- Holds a zeroing gauge on a robot's link arm, so that its sprung pin can feel a notch on the next link.
- Datum: the arm's flat pad, with two M6 threads 48 apart.
- Gauge cartridge: a 14 mm press-fit shank, 11 long, under a 26 mm flange. Its axis runs parallel to the pad, 16 above it, square to the line of the threads and midway between them.
- The notched face lies 11 from the line of the threads. The shank's end of the holder must stand 5 from that face.
- Load: the push of a probe that is screwed into the cartridge by hand, and the turn of that hand. The position must not shift in service.
- Dust and splashes.
- One per robot, 800 a year.

The pin runs along the pad, not into it, so the holder stands on its edge. It is a piece of 6061-T6 flat bar, milled to 66 x 30 x 12. At this load no stronger metal is needed, and it doesn't rust.

The 12 mm thickness puts the front face 5 mm from the notch when the threads lie in mid-thickness. It also gives the 11 mm shank its full grip, and carries a 10 mm screw head on the upper edge.

Two 6.6 holes run through the whole 30 mm height, so the screws clamp the block down along its length. The reamed 14 bore sits 16 above the foot; the cartridge's flange then clears the pad by 3 mm. Nearly 14 mm of metal stays between the bore and each screw hole.

CAD program (build123d, mm):

```python
"""Gauge stand. The origin lies on the bore's axis, in the face toward the notch; y points away from the arm's pad, which lies at y = -16."""

import math
from typing import NamedTuple
from build123d import *

PITCH = {3: 0.5, 4: 0.7, 5: 0.8, 6: 1, 8: 1.25, 10: 1.5, 12: 1.75, 16: 2, 20: 2.5, 24: 3}
CLEAR = {3: 3.4, 4: 4.5, 5: 5.5, 6: 6.6, 8: 9, 10: 11, 12: 13.5, 16: 17.5, 24: 26}
LEAD_IN = 1
CENTRE = ((0, 0),)


class Holes(NamedTuple):
    """Like holes in a face. kind: through, blind, reamed, blind reamed, tapped (blind) or tapped through."""
    name: str
    face: Plane
    spots: tuple
    d: float
    depth: float
    kind: str = "through"
    sink: tuple = (0, 0)  # counterbore: diameter, depth
    fine: float = 0  # pitch of a fine thread
    point: float = 140  # of the drill

    @property
    def pitch(self):
        return self.fine or PITCH[self.d]


class Pocket(NamedTuple):
    """A machined face or pocket with round corners, cleared from its floor up to a height."""
    name: str
    floor: Plane
    length: float
    width: float
    corner: float
    height: float
    spots: tuple = CENTRE


def top(z, x=0, y=0):
    return Plane((x, y, z), (1, 0, 0), (0, 0, 1))


def right(y, x=0, z=0):
    return Plane((x, y, z), (1, 0, 0), (0, 1, 0))


def tap_drill(d, fine=0):
    return round(d - (fine or PITCH[d]) + 0.001, 1)


def corners(length, width):
    return tuple((u * length / 2, v * width / 2) for u, v in ((1, 1), (-1, 1), (-1, -1), (1, -1)))


def pair(distance):
    return (-distance / 2, 0), (distance / 2, 0)


GAUGE_SIZE = (66, 28, 12)
GAUGE_BOLTS = pair(48)
GAUGE_BORE = 14
STAND_HEIGHT, STAND_PIN = 30, 16  # from the foot: to the upper edge, and to the bore's axis
GAUGE_CUTS = Holes("Screws", top(GAUGE_SIZE[2]), GAUGE_BOLTS, CLEAR[6], GAUGE_SIZE[2], sink=(11, 5)), Holes("Cartridge", top(GAUGE_SIZE[2]), CENTRE, GAUGE_BORE, GAUGE_SIZE[2], "reamed")
STAND_CUTS = Holes("Screws", right(STAND_HEIGHT - STAND_PIN, 0, GAUGE_SIZE[2] / 2), GAUGE_BOLTS, CLEAR[6], STAND_HEIGHT), GAUGE_CUTS[1]


def outline(points):
    """A closed face through corners (u, v, radius); each corner is rounded by its radius."""
    points = list(points)
    if sum(a[0] * b[1] - a[1] * b[0] for a, b in zip(points, points[1:] + points[:1])) < 0:
        points.reverse()
    spots, stations = [Vector(p[0], p[1]) for p in points], []
    for k, point in enumerate(points):
        here, radius = spots[k], point[2] if len(point) > 2 else 0
        back, on = (spots[k - 1] - here).normalized(), (spots[(k + 1) % len(spots)] - here).normalized()
        half = math.radians(back.get_angle(on)) / 2
        reach = radius / math.tan(half)
        stations.append((here + back * reach, here + (back + on).normalized() * (radius / math.sin(half) - radius), here + on * reach) if radius else (here,))
    edges = []
    for station, following in zip(stations, stations[1:] + stations[:1]):
        if len(station) > 1:
            edges.append(Edge.make_three_point_arc(*station))
        edges.append(Edge.make_line(station[-1], following[0]))
    return Face(Wire(edges))


def oblong(length, width, radius):
    return outline([(u, v, radius) for u, v in corners(length, width)])


def pad(face, sketch, depth, mode=Mode.ADD):
    """A sketch that lies in a face, extruded into the piece."""
    extrude(face.location * sketch, depth, dir=-face.z_dir, mode=mode)


def drill_depth(holes):
    """How deep the drill's full diameter goes."""
    return holes.depth + 3 * holes.pitch if holes.kind == "tapped" else holes.depth


def hole_section(holes):
    r, depth, (sink_d, sink_depth) = holes.d / 2, drill_depth(holes), holes.sink
    core = tap_drill(holes.d, holes.fine) / 2 if holes.kind == "tapped" else r
    mouth = [(sink_d / 2, 0.5), (sink_d / 2, -sink_depth), (r, -sink_depth)] if sink_d else [(r, 0.5)]
    thread = [(r, -holes.depth), (core, -holes.depth)] if holes.kind == "tapped" else []
    point = core * math.tan(math.radians(90 - holes.point / 2)) if holes.kind in ("tapped", "blind", "blind reamed") else 0
    return [(0, 0.5), *mouth, *thread, (core, -depth), (0, -depth - point)]


def cutter(feature):
    if isinstance(feature, Pocket):
        return Solid.extrude(oblong(feature.length, feature.width, feature.corner), (0, 0, feature.height))
    if isinstance(feature, Holes):
        section = hole_section(feature)
    else:
        r, high = feature.d / 2, feature.height
        mouth = [(r, high - LEAD_IN), (r + LEAD_IN, high)] if feature.fit else [(r, high)]
        section = [(feature.inner / 2, 0), (r, 0), *mouth, (feature.inner / 2, high)]
    return Solid.revolve(Plane.XZ.location * outline(section), 360, Axis.Z)


def machine(*features):
    """Cuts faces, seats and holes into the piece that is being built."""
    for drilled in (False, True):
        if tools := [f[1].location * Pos(u, v) * cutter(f) for f in features if isinstance(f, Holes) == drilled for u, v in f.spots]:
            add(tools, mode=Mode.SUBTRACT, clean=False)


face = top(GAUGE_SIZE[2], 0, STAND_HEIGHT / 2 - STAND_PIN)
sketch = oblong(GAUGE_SIZE[0], STAND_HEIGHT, 2)
depth = GAUGE_SIZE[2]
cuts = STAND_CUTS

with BuildPart() as piece:
    pad(face, sketch, depth)
    machine(*cuts)

result = piece.part
```
